Two antennas need a home at the tail of a quadcopter, clear of the battery ahead of them. Datum: craft centre on the floor plate, y rearward.

- Support: two 5 mm round posts at (±12.25, 85.5), 30 mm tall, between floor and roof plates. The floor plate ends at y 95.5, the roof plate at y 90, but at y 87 within 7.5 of the centre line. No screws are free, and it must not rattle.
- Video antenna: a cap 17 across, seated 14.5 deep, on a rubber boot 5 across that reaches 10 below it, with a thin coaxial lead. It points up and back.
- Control antenna: a 1.4 mm whip, 20 long, in a boot 2.8 across and 5.5 long, pointing to the left, with its lead and plug attached.
- Both go in and come out by hand.
- Both leads run forward near the floor.
- Propeller discs come to 21.3 from the centre line at y 85, 24.5 above the floor.
- 150 a year; it takes knocks.

The posts are the only fixing, so two sleeves slide over them with 5.4 mm bores. Three small crush ribs at each end of each bore grip the post, which stops rattle. Powder printing holds such a bore only to about 0.2 mm either way, so ribs printed straight to a grip of 0.09 mm would leave some holders loose. They are drawn to close to 4.7 mm instead, come out at 4.5 to 4.9 mm, and are drilled out to 4.9 mm from below after printing, so every holder grips by 0.1 mm. At 8.5 mm outside, the sleeves stay 4.8 mm from the propellers. They and the web between them are 29.8 mm tall: at the posts' full 30 mm, a holder printed 0.2 mm long would keep the roof plate off the posts.

A cup leaning back 25 degrees holds the cap in a 17.4 mm bore with a 1.8 mm wall. Below it the neck squeezes the boot by 0.3 mm over only 5 mm of length, so a hand can move it. A 6 x 3 mm slot under the cap lets it be pushed out.

The whip goes tip first into the left foot from inside, so its plug never has to pass a hole. An arch 13 mm wide lets both leads forward.

PA12 survives knocks, and powder printing makes the leaning cup, ribs and arch in one piece.

CAD program (CadQuery, mm):

```python
"""Tail holder. The floor plate's top is at z = 4.5; +x is to the left, +y to the rear."""

import math
import cadquery as cq

GUARD_FLOOR = 4.5
STANDOFF_L = 30
ARM_Z = GUARD_FLOOR
TOP_Z = ARM_Z + STANDOFF_L
SLEEVE_TOP = TOP_Z - 0.2  # the roof plate bears on the standoffs alone
LEAD_IN = 0.4
STANDOFF_D = 5
STANDOFF_X = 12.25
STANDOFF_Y = (-61.5, -27.5, 29, 85.5)
STANDOFFS = [(side * STANDOFF_X, y) for y in STANDOFF_Y for side in (1, -1)]
SLIDE_D = STANDOFF_D + 0.4  # printed bores that slide over the standoffs
SLEEVE_D, FOOT_W, FOOT_REAR, FOOT_H, WEB_T, ARCH = 8.5, 8.7, 101.5, 11, 3, (13, 11)
CUP_TOP, CUP_LEAN, CUP_D, CUP_L, CUP_CONE, NECK_D, NECK_L = (0, 107, 43), 25, 21, 17, 5, 11, 29
HEAD_D = 17
HEAD_L = 14.5
HEAD_PLAY = 0.4
STEM_D = 5
WHIP_Y = 97
WHIP_Z = 9.5
WHIP_X = (7.5, 27.5)
WHIP_BOOT_D, WHIP_BOOT_L, WHIP_HOLE, WHIP_WAY = 2.8, 5.5, 2, 3.6
BOOT_GRIP, BOOT_GRIP_L = 0.3, 5  # both antennas' rubber boots are squeezed lightly and over a short length, so that they go in and out by hand
PUSH_SLOT = (6, 3)  # under the video antenna's cap
RIBS, RIB_ARC, RIB_L, RIB_D = 3, 40, 5, 4.7  # crush ribs at both ends of each sleeve grip the standoff; drill them out to 4.9 after printing


def both_sides(half):
    return half + [(-x, z) for x, z in reversed(half)]


CUP = cq.Plane(CUP_TOP, (1, 0, 0), (0, math.sin(math.radians(CUP_LEAN)), math.cos(math.radians(CUP_LEAN))))

y = STANDOFF_Y[3]
crest, root = RIB_D / 2, SLIDE_D / 2 + LEAD_IN
rib = (
    cq.Workplane("XZ")
    .polyline([(root, 0), (crest, 1), (crest, RIB_L - 1), (root, RIB_L)])
    .close()
    .revolve(RIB_ARC, (0, 0, 0), (0, 1, 0))
)

web = (
    cq.Workplane("XY", origin=(0, y + (SLEEVE_D - WEB_T) / 2 - 1, ARM_Z))
    .rect(2 * STANDOFF_X, WEB_T)
    .extrude(SLEEVE_TOP - ARM_Z)
)
feet = (
    cq.Workplane("XY", origin=(0, 0, ARM_Z))
    .pushPoints([(x, (y - SLEEVE_D / 2 + FOOT_REAR) / 2) for x, _ in STANDOFFS[6:]])
    .rect(FOOT_W, FOOT_REAR - y + SLEEVE_D / 2)
    .extrude(FOOT_H)
    .edges("|Z")
    .fillet(3.5)
    .faces(">Z")
    .edges()
    .fillet(2)
)
cup = (
    cq.Workplane(cq.Plane(CUP_TOP, (1, 0, 0), CUP.yDir * -1))
    .polyline([
        (0, 0),
        (CUP_D / 2, 0),
        (CUP_D / 2, -CUP_L),
        (NECK_D / 2, -CUP_L - CUP_CONE),
        (NECK_D / 2, -NECK_L),
        (0, -NECK_L),
    ])
    .close()
    .revolve(360, (0, 0, 0), (0, 1, 0))
    .edges("%CIRCLE")
    .edges(">Z")
    .fillet(0.6)
)
gusset = (
    cq.Workplane("YZ")
    .polyline([
        (y + 2, ARM_Z + ARCH[1]),
        (CUP_TOP[1] - 12, ARM_Z + ARCH[1] + 3),
        (CUP_TOP[1] - 10, SLEEVE_TOP),
        (y + 2, SLEEVE_TOP),
    ])
    .close()
    .extrude(NECK_D / 2 - 1, both=True)
)
holder = (
    cq.Workplane("XY", origin=(0, 0, ARM_Z))
    .pushPoints(STANDOFFS[6:])
    .circle(SLEEVE_D / 2)
    .extrude(SLEEVE_TOP - ARM_Z)
    .union(web)
    .union(feet)
    .union(cup)
    .union(gusset)
)

holder = holder.copyWorkplane(cq.Workplane(CUP)).cskHole(
    HEAD_D + HEAD_PLAY, HEAD_D + HEAD_PLAY + 2 * LEAD_IN, 90, HEAD_L
)

# the neck grips the antenna's rubber boot
neck = cq.Workplane(CUP).workplane(offset=-HEAD_L)
stem_way = (
    neck.workplane(offset=-BOOT_GRIP_L)
    .circle((STEM_D + HEAD_PLAY) / 2)
    .extrude(-(NECK_L - HEAD_L - BOOT_GRIP_L + 2))
)
push_slot = (
    neck.workplane(offset=1)
    .moveTo(0, STEM_D + CUP_D / 2)
    .rect(PUSH_SLOT[0], CUP_D)
    .extrude(-PUSH_SLOT[1])
)
holder = (
    holder.copyWorkplane(neck)
    .cskHole(STEM_D - BOOT_GRIP, STEM_D + 2 * LEAD_IN, 90, BOOT_GRIP_L)
    .cut(stem_way)
    .cut(push_slot)
)

arch = both_sides([(ARCH[0] / 2, ARM_Z), (ARCH[0] / 2, ARM_Z + ARCH[1] - ARCH[0] / 2 + 1), (1, ARM_Z + ARCH[1])])  # way for both coaxial leads
holder = holder.cut(
    cq.Workplane("XZ", origin=(0, y - SLEEVE_D, 0)).polyline(arch).close().extrude(-2 * SLEEVE_D)
)

underside = cq.Workplane(cq.Plane((0, y, ARM_Z), (1, 0, 0), (0, 0, -1)))
holder = (
    holder.copyWorkplane(underside)
    .pushPoints([(x, 0) for x, _ in STANDOFFS[6:]])
    .cskHole(SLIDE_D, SLIDE_D + 2 * LEAD_IN, 90, STANDOFF_L)
)
for x, _ in STANDOFFS[6:]:
    for z in (ARM_Z + 1, TOP_Z - RIB_L - 1):
        for i in range(RIBS):
            angle = 90 - RIB_ARC / 2 + i * 360 / RIBS
            holder = holder.union(rib.rotate((0, 0, 0), (0, 0, 1), angle).translate((x, y, z)))

# the whip comes up through the right foot and goes tip first into the left one, so its lead and plug pass no hole
whip = cq.Workplane(cq.Plane((STANDOFF_X - FOOT_W / 2, WHIP_Y, WHIP_Z), (0, 1, 0), (-1, 0, 0)))
whip_way = (
    cq.Workplane("XY", origin=(-(STANDOFF_X + 1) / 2, WHIP_Y, WHIP_Z + WHIP_WAY / 2))
    .rect(STANDOFF_X + 1, WHIP_WAY)
    .extrude(-FOOT_H)
)
holder = (
    holder.copyWorkplane(whip)
    .cskHole(
        WHIP_BOOT_D - BOOT_GRIP,
        WHIP_BOOT_D + 2 * LEAD_IN,
        90,
        WHIP_X[0] + WHIP_BOOT_L - STANDOFF_X + FOOT_W / 2,
    )
    .copyWorkplane(whip)
    .hole(WHIP_HOLE, FOOT_W)
    .cut(whip_way)
)

result = holder
```
